This is the floor of a square candle lantern: it carries a 0.8 kg pillar candle up to 75 mm across, must hold 100 ml of spilt wax, and ties together four corner posts that each pull up with 20 N when the lantern is hung. Measured from the centre of its underside, the posts are angles with 15 mm legs, their outer faces 69 mm out and their feet 1 mm up; three panes, 118 mm wide and 2 mm thick, stand on the floor with outer faces 67.5 mm out; a foot supports it from below outside a 114 mm square; and the door's back passes 70.5 mm out at the front. Swung right open, the door rests its hinged edge, 3.4 mm thick and rounded, on the corner of the front right post, centred 69.6 mm to the right and 70.2 mm to the front. The lantern lives on terraces, candles are lifted in over the front edge by hand, and 400 are needed a year.

Wax and posts ask for the same thing: an upstand all round. I fold one from 0.5 mm DC01 sheet, laser-cut and bent on a brake, since 400 a year would not repay a drawing die.

The four rims stand 10 mm high with their inner faces 69 mm out, flat against the posts. Each laps a post leg by 13.5 mm at the bottom and 4.5 mm at the top. The corners are left open in the fold; solder round the posts' feet closes them. Wax can then rise 8.75 mm: 138 x 138 x 8.75 = 167 ml, less 6 ml for the panes and 39 ml for the candle, which leaves about 120 ml.

Between the posts each rim has a 3 mm hem turned inward. It stiffens the edge and leaves nothing sharp for the hand. The outside is 69.5 mm out, so the door clears it by 1 mm.

The floor stays flat and unpierced. Even as a point load, 8 N in the middle of the 114 mm opening sags it only about 0.5 mm.

CAD program (CadQuery, mm):

```python
"""Floor pan. A closed tray for spilt wax: the solder round each post's foot seals its corners."""

import math

import cadquery as cq

T, BEND = 0.5, 0.5  # sheet and its inside bend radius
TURN = T + BEND  # outside bend radius
HEM, HEM_R = 3, 0.25  # length and inside radius of the rims' hems
FOLD = T + HEM_R  # outside radius of a hem
BODY, POST_LEG = 138, 15  # across the posts
RIM, RIM_L = 10, 135  # height and length of the rims; the front one ends 0.5 mm short of the open door's hinged edge
OUTSIDE, OPENING = BODY / 2 + T, BODY - 2 * POST_LEG
RIM_HEM = OPENING - 2 * TURN
QUARTERS = (0, 90, 180, 270)


def rim():
    """A mitred rim, hemmed between the posts."""
    foot, top = OUTSIDE - TURN, RIM - FOLD
    end = RIM_L / 2 - (RIM - TURN)
    diagonal = math.sqrt(0.5)

    bend = (
        cq.Workplane("YZ")
        .moveTo(foot, 0)
        .threePointArc((foot + TURN * diagonal, TURN - TURN * diagonal), (OUTSIDE, TURN))
        .lineTo(OUTSIDE - T, TURN)
        .threePointArc((foot + BEND * diagonal, TURN - BEND * diagonal), (foot, T))
        .close()
        .extrude(RIM_L / 2, both=True)
    )
    panel = (
        cq.Workplane("XZ", origin=(0, OUTSIDE, 0))
        .polyline([(-RIM_L / 2, TURN), (RIM_L / 2, TURN), (end, top), (-end, top)])
        .close()
        .extrude(T)
    )
    hem = (
        cq.Workplane("YZ")
        .moveTo(OUTSIDE, top)
        .threePointArc((OUTSIDE - FOLD, RIM), (OUTSIDE - 2 * FOLD, top))
        .vLine(-HEM)
        .hLine(T)
        .vLine(HEM)
        .threePointArc((OUTSIDE - FOLD, top + HEM_R), (OUTSIDE - T, top))
        .close()
        .extrude(RIM_HEM / 2, both=True)
    )
    return bend.union(panel).union(hem)


side = 2 * (OUTSIDE - TURN)
pan = cq.Workplane("XY").box(side, side, T, centered=(True, True, False))
for turn in QUARTERS:
    pan = pan.union(rim().rotate((0, 0, 0), (0, 0, 1), turn))

result = pan
```
